Where a robot's harness enters the elbow, a cover must guide it in and keep spatter out. Datum: centre of a flat pad on the elbow's side; x forward, y up, z outward; mm.

- Pad 132 × 150, corners of 34. Cable window 70 × 64, centred at (−4, 6).
- M4 threads in the pad at (46, 46), (46, −24) and (−50, 46).
- The conduit's end fitting snaps into a 42 mm hole in a wall 4 mm thick. The hole lies at (−70, −84, 56) and faces along (−0.64, −0.67, 0.38), down, back and outward.
- The cable bundle is 29 mm thick and turns from the conduit into the window.
- No load but the conduit's tug as the arm moves.
- 60 a year; painted like the arm.

The spout points along none of the pad's axes, so a mould would need a slide for it. At 60 a year that tool would never pay. Sintered PA12 takes the shape as it is, and it is tough enough to hold a snap fitting.

The cover is a shell 3 mm thick, standing 30 mm off the pad. A ball 66 mm across grows out of it and runs into a spout that narrows to 52 mm. The ball gives the bundle room to turn without touching an edge. The spout's end wall is 4 mm thick, as the fitting asks, with a hole of 42.4 mm.

Three pillars inside, 13 mm across, stand on the pad. The screws' heads are sunk 20 mm into them, so short M4 screws clamp 10 mm of solid nylon and not the thin shell.

CAD program (CadQuery, mm):

```python
"""Elbow cover. Here x runs forward, y into the elbow and z up; the pad's centre lies at (144, -80, 184)."""

import math
import cadquery as cq

CLEAR = {3: 3.4, 4: 4.5, 5: 5.5, 6: 6.6, 8: 9, 10: 11, 12: 13.5, 16: 17.5}
HEAD = {3: 5.5, 4: 7, 5: 8.5, 6: 10, 8: 13, 10: 16, 12: 18, 16: 24}  # ISO 4762

FITTING_D = 42
FITTING_WALL = 4
BARREL_SIDE = -80
ELBOW_COVER, ELBOW_COVER_AT, ELBOW_COVER_H, SPOUT, SPOUT_D = (132, 150), (144, 184), 30, ((132, -102, 160), (74, -136, 100)), (66, 52)
COVER_WALL = 3

ELBOW_COVER_SCREWS = [(190, 230), (190, 160), (94, 230)]


def rod(spots, d, low, high):
    """Cylinders on the barrel side, from low to high out of the metal."""
    return (
        cq.Workplane("XZ", origin=(0, BARREL_SIDE, 0))
        .workplane(offset=low)
        .pushPoints(spots)
        .circle(d / 2)
        .extrude(high - low)
    )


SPOUT_AT = cq.Plane(origin=SPOUT[0], normal=cq.Vector(*SPOUT[1]) - cq.Vector(*SPOUT[0]))
SPOUT_L = math.dist(*SPOUT)


def shell(wall, reach):
    """The pad and its spout, drawn in by wall; the spout ends at reach."""
    pad = (
        cq.Workplane("XZ", origin=(ELBOW_COVER_AT[0], BARREL_SIDE, ELBOW_COVER_AT[1]))
        .rect(ELBOW_COVER[0] - 2 * wall, ELBOW_COVER[1] - 2 * wall)
        .extrude(ELBOW_COVER_H - wall)
        .edges("|Y")
        .fillet(34 - wall)
        .faces("<Y")
        .edges()
        .fillet(20 - wall)
    )
    ball = cq.Workplane(SPOUT_AT).sphere(SPOUT_D[0] / 2 - wall)
    spout = cq.Solid.makeCone(
        SPOUT_D[0] / 2 - wall - 0.6,
        SPOUT_D[1] / 2 - wall,
        reach - 4,
        SPOUT_AT.toWorldCoords((0, 0, 4)),
        SPOUT_AT.zDir,
    )
    return pad.union(ball).union(cq.Workplane(obj=spout))


# The screws' posts stay standing in the hollow
hollow = shell(COVER_WALL, SPOUT_L - FITTING_WALL).cut(rod(ELBOW_COVER_SCREWS, 13, 0, 50))
barrel = cq.Workplane("XY").box(300, -BARREL_SIDE, 400, centered=False).translate((0, BARREL_SIDE, 0))
fitting = (
    cq.Workplane(SPOUT_AT)
    .workplane(offset=SPOUT_L - FITTING_WALL)
    .circle((FITTING_D + 0.4) / 2)
    .extrude(FITTING_WALL)
)

cover = (
    shell(0, SPOUT_L)
    .cut(hollow)
    .cut(barrel)
    .cut(fitting)
    .cut(rod(ELBOW_COVER_SCREWS, CLEAR[4], 0, ELBOW_COVER_H))
    .cut(rod(ELBOW_COVER_SCREWS, CLEAR[4] + HEAD[4] - 4, ELBOW_COVER_H - 20, ELBOW_COVER_H + 20))
)

result = cover
```
